The mains cable of a portable air conditioner enters through a recess in its right side, so that no gland sticks out. This part forms the recess and closes the hot-air chamber behind it.

Datum: the floor under the middle of the front face; x right, y back, z up.

- The side panel's inner face is at x = 261. Its mouth spans y = 502 to 604 and z = 907.5 to 1028.5. The panel can be drilled to suit.
- The 9 mm cable rises on the axis x = 228, y = 545 to a shelf at z = 1120. An M20 gland on that axis holds it, and hangs 24 mm below its seat.
- Free room inside: x above 151, y from 470 to 632, z from 838 to 1112.
- A tug of 100 N on the cable must not loosen it.
- The gland must be reachable through the mouth.
- 600 a year.

This is an open box behind a hole, so I fold it from one laser-cut blank of 1 mm DC01. Its inside shows through the mouth, so it is powder coated like the outer panels.

The box is 91 mm deep, 134 mm wide and 200 mm high, or 215 mm with the lip on its roof. The gland sits in the roof, in a 20.5 mm hole on the cable's axis. The roof is at z = 1045, so the gland's lower end comes to about z = 1020, just below the top of the mouth, where a hand can reach it. The cable then turns outward inside the recess.

The two side walls end in 16 mm lips that lie flat on the panel and stop level with the mouth's edges. Four tapping screws bite in them. The walls stop 3 mm short of the corners, so that the folds clear one another.

The roof has a 16 mm lip of its own, folded up against the panel along its front edge, with two more tapping screws at z = 1053, y = 515 and 591. I ask the panel's designer for a 4.5 mm hole at each. Hung from its back fold alone, the roof would be too weak for the tug. The cable pulls it down 58 mm from there: 100 N makes 5.8 Nm, or about 270 MPa in a section of 128 x 1 mm, while DC01 may yield from 140 MPa. Only the 1 mm edges of the side lips, 2 mm lower, might catch it.

Held at both ends, 91 mm apart, the roof bears the tug. Even if both ends gave like hinges, it would see 100 x 58 x 33 / 91 = 2.1 Nm at the gland, or about 120 MPa in the 107.5 mm of sheet beside the hole. The lip's two screws then take 64 N and the other four 36 N, which is 32 N and 9 N a screw if shared evenly.

The model, in CadQuery:

```python
"""Cable pocket."""

import cadquery as cq

WIDTH = 526
T = 1
RELIEF = 3
OUT = WIDTH / 2
SIDE, INSIDE = OUT - T, OUT - 2 * T  # faces of a side panel
POCKET_MOUTH = (102, 121)
POCKET_X, POCKET_Y, POCKET_Z = 170, (486, 620), (845, 1045)
ROOF_LIP = 16
CORD_AT = (228, 545)
PILOT = 2.7
SCREWS = [(y, z) for y in (498, 608) for z in (861, 1008)] + [(y, 1053) for y in (515, 591)]  # the last two hold the roof's lip

(y0, y1), (z0, z1) = POCKET_Y, POCKET_Z
length, width, height = INSIDE - POCKET_X, y1 - y0, z1 - z0

# Back, side walls and lips
walls = (
    cq.Workplane("XY", origin=(POCKET_X, y0, z0 + RELIEF))
    .box(length, width, height - 2 * RELIEF, centered=False)
    .edges("|Z")
    .fillet(2 * T)
)
walls_inside = (
    cq.Workplane("XY", origin=(POCKET_X + T, y0 + T, z0))
    .box(length - 2 * T, width - 2 * T, height, centered=False)
    .edges("|Z")
    .fillet(T)
)
mouth = cq.Workplane("XY", origin=(INSIDE, (y0 + y1) / 2, (z0 + z1) / 2)).box(4 * T, POCKET_MOUTH[0], height)
walls = walls.cut(walls_inside).cut(mouth)

# Back, top and bottom
channel = (
    cq.Workplane("XY", origin=(POCKET_X, y0 + RELIEF, z0))
    .box(length, width - 2 * RELIEF, height, centered=False)
    .edges("|Y and <X")
    .fillet(2 * T)
)
channel_inside = (
    cq.Workplane("XY", origin=(POCKET_X + T, y0, z0 + T))
    .box(length, width, height - 2 * T, centered=False)
    .edges("|Y and <X")
    .fillet(T)
)
channel = channel.cut(channel_inside)

# Lip on the roof's front edge, up against the panel: it holds the roof when the cable is tugged
roof_lip = cq.Workplane("XY", origin=(INSIDE - T, y0 + RELIEF, z1 - T)).box(T, width - 2 * RELIEF, ROOF_LIP, centered=False)
channel = channel.union(roof_lip)
for x, z, radius in ((INSIDE, z1 - T, 2 * T), (INSIDE - T, z1, T)):  # outside and inside of its bend
    channel = channel.edges(cq.NearestToPointSelector((x, (y0 + y1) / 2, z))).fillet(radius)

gland = cq.Workplane("XY", origin=(*CORD_AT, z1 - T)).circle(20.5 / 2).extrude(5, both=True)  # M20 cable gland
screw_holes = cq.Workplane("YZ", origin=(SIDE, 0, 0)).pushPoints(SCREWS).circle(PILOT / 2).extrude(5, both=True)

result = walls.union(channel).cut(gland).cut(screw_holes)
```
